- Lower of two stacked two-blade propellers on a drone motor that turns anticlockwise, seen from above.
- Datum: the top face of the motor's bell, on which it stands.
- Bell: six 4.5 mm vents at 8.5 mm radius. The drive goes through two opposite ones. Cooling air rises from the other four and must get out.
- Shaft: plain, 5 mm; the hub must run centred on it.
- Upper propeller: 112 mm across. Its 8.4 mm sleeve stands at 3.3 mm height and its rim at 5 mm. Two 2.35 mm pegs at 8.5 mm radius, in line with this propeller's blades, reach down to 2.5 mm. A nut above it clamps both propellers to the bell.
- Loads: up to 0.045 N m for both propellers, about half of 4 N thrust, 21,500 rpm.
- Outdoors, dry, 0 to 40 °C.
- 40,000 a year.

A thin blade that must hold its pitch at speed calls for a stiff plastic: PA6 with 30% glass, moulded in a tool that parts along the blades' edges.

- The diameter matches the upper propeller, 112 mm. The chord is widest, 13.4 mm, at 32 mm radius. Pitch falls from 20.5° at 20 mm to 12° at the tip, where the blade moves fastest.
- Thickness falls from 2.2 to 1.1 mm. A blade outside 14 mm radius weighs about 0.7 g, centred at 32 mm: at 21,500 rpm it pulls 115 N, or 8 MPa on 15 mm². The blade also droops 4 mm over its length, a slope of 0.1, and the pull bends it straight. At 6 GPa and 3 mm⁴ it does so within about √(18,000 / 115) = 13 mm of the root, where the moment is 115 x 13 x 0.1 = 150 N mm, or 50 MPa on 3 mm³. Together that is 58 MPa, against about 100 MPa at which moist PA6 with 30% glass breaks: it holds, by a factor of 1.7. As this is an estimate, the first mouldings must prove it in a guarded spin at full speed.
- Two 4.3 mm pegs enter the bell's vents. They are bored 2.4 mm for the upper propeller's pegs, so one pair of posts keys both joints.
- Three small ribs in the 5.2 mm bore touch the shaft and centre the hub.
- The hub is hollow below its 1.3 mm web. Four openings in its rim let the motor's air out, and the spinning spoke helps to throw it.

The part in CadQuery (millimetres):

```python
"""Lower propeller CCW. The bell's top face, the brief's datum, is at z = 17."""

import math
import cadquery as cq

DRAFT = 0.7
BELL_TOP = 17
VENT_R = {1: 8.5, -1: 7.5}
VENT_D = 4.5
PROP_SHAFT = 5
HUB_R = 11.5
HUB_BORE = 10.3
HUB_JOINT = 22
LOWER_BLADE = (19, 4)
PEG = 2.4
BLADE_EDGE = 0.7
HUB_STEP, HUB_BOSS, HUB_PLAY, CRUSH_RIB = 20.3, 8.4, 0.2, 1  # three crush ribs centre each hub on the shaft's plain part
HUB_OUTLETS, OUTLET_SPAN = (58, 122, 238, 302), 52          # fling out the motor's cooling air
HUB_RIB = 3
BLADE = [(8, 9, 16, 2.2, 0), (14, 9.5, 19, 2, 0.04), (20, 11.6, 20.5, 1.7, 0.22), (26, 13.2, 20, 1.5, 0.45),
         (32, 13.4, 18.5, 1.35, 0.63), (38, 12.4, 17, 1.25, 0.77), (44, 10.6, 15.3, 1.2, 0.87),
         (50, 7.8, 13.6, 1.15, 0.94), (56, 3, 12, 1.1, 1)]


def polar(r, angle):
    return r * math.cos(math.radians(angle)), r * math.sin(math.radians(angle))


def turned(points, angle=360):
    """A round piece about z, from (radius, z) points."""
    return cq.Workplane("XZ").polyline(points).close().revolve(angle, (0, 0, 0), (0, 1, 0))


def post(x, y, root, tip, d, draft=DRAFT):
    """A round boss or core pin along z, d across at its tip."""
    height = abs(tip - root)
    grown = d / 2 + height * math.tan(math.radians(draft))
    return cq.Workplane(obj=cq.Solid.makeCone(grown, d / 2, height, cq.Vector(x, y, root), cq.Vector(0, 0, tip - root)))


def rib(root, tip, width, length, draft=DRAFT):
    """A block across the hub, width along x, its long sides drafted from length at its tip."""
    low = length / 2
    high = low + abs(tip - root) * math.tan(math.radians(draft))
    return (cq.Workplane("YZ")
            .polyline([(-low, tip), (low, tip), (high, root), (-high, root)]).close()
            .extrude(width / 2, both=True))


def blade_line(row, root, droop, turning, lift):
    """Trailing edge, middle and leading edge of a blade section, its faces lift x half the thickness off the camber line."""
    r, chord, pitch, thick, share = row
    z, (y, rise) = root - droop * share, polar(chord / 2, pitch)
    return [(-turning * y, z - rise + lift * BLADE_EDGE / 2), (0, z + 0.04 * chord + lift * thick / 2), (turning * y, z + rise + lift * BLADE_EDGE / 2)]


def blade(root, droop, turning):
    sections = []
    for row in BLADE:
        top, under = (blade_line(row, root, droop, turning, lift) for lift in (1, -1))
        sections.append(cq.Workplane("YZ", origin=(row[0], 0, 0))
                        .moveTo(*top[0]).threePointArc(top[1], top[2])
                        .lineTo(*under[2]).threePointArc(under[1], under[0])
                        .close().val())
    return cq.Workplane(obj=cq.Solid.makeLoft(sections))


def hub_bore(top, bottom):
    ribs = (cq.Workplane("XY", origin=(0, 0, bottom))
            .polarArray((PROP_SHAFT + CRUSH_RIB) / 2, 0, 360, 3)
            .circle(CRUSH_RIB / 2).extrude(top + 0.5 - bottom))
    return post(0, 0, top + 0.5, bottom, PROP_SHAFT + HUB_PLAY, 0.5).cut(ribs)


turning = 1

root, boss, circle = LOWER_BLADE[0], HUB_BOSS / 2, VENT_R[turning]

prop = turned([(0, BELL_TOP), (HUB_R - 0.05, BELL_TOP), (HUB_R, root), (HUB_R - 0.05, HUB_JOINT), (0, HUB_JOINT)])
one_blade = blade(*LOWER_BLADE, turning)
prop = prop.union(one_blade).union(one_blade.rotate((0, 0, 0), (0, 0, 1), 180))

prop = prop.cut(turned([(boss, BELL_TOP), (HUB_BORE, BELL_TOP), (HUB_BORE - 0.1, root), (boss + 0.1, root)]))
prop = prop.cut(turned([(0, HUB_JOINT), (HUB_BORE, HUB_JOINT), (HUB_BORE - 0.1, HUB_STEP), (0, HUB_STEP)]))

outlet = turned([(HUB_BORE - 0.3, BELL_TOP), (HUB_R + 0.3, BELL_TOP), (HUB_R + 0.3, root), (HUB_BORE - 0.3, root)], OUTLET_SPAN)
for angle in HUB_OUTLETS:
    prop = prop.cut(outlet.rotate((0, 0, 0), (0, 0, 1), angle - OUTLET_SPAN / 2))

for x in (-circle, circle):
    for tip in (BELL_TOP - 2, HUB_JOINT):
        prop = prop.union(post(x, 0, root, tip, VENT_D - 0.2, 0.5))
prop = prop.union(rib(root + 0.1, BELL_TOP, 2 * HUB_BORE + 0.6, HUB_RIB))

for x in (-circle, circle):
    prop = prop.cut(post(x, 0, HUB_JOINT + 1, BELL_TOP - 3, PEG, 0.5))
prop = prop.cut(hub_bore(HUB_STEP, BELL_TOP))

result = prop
```
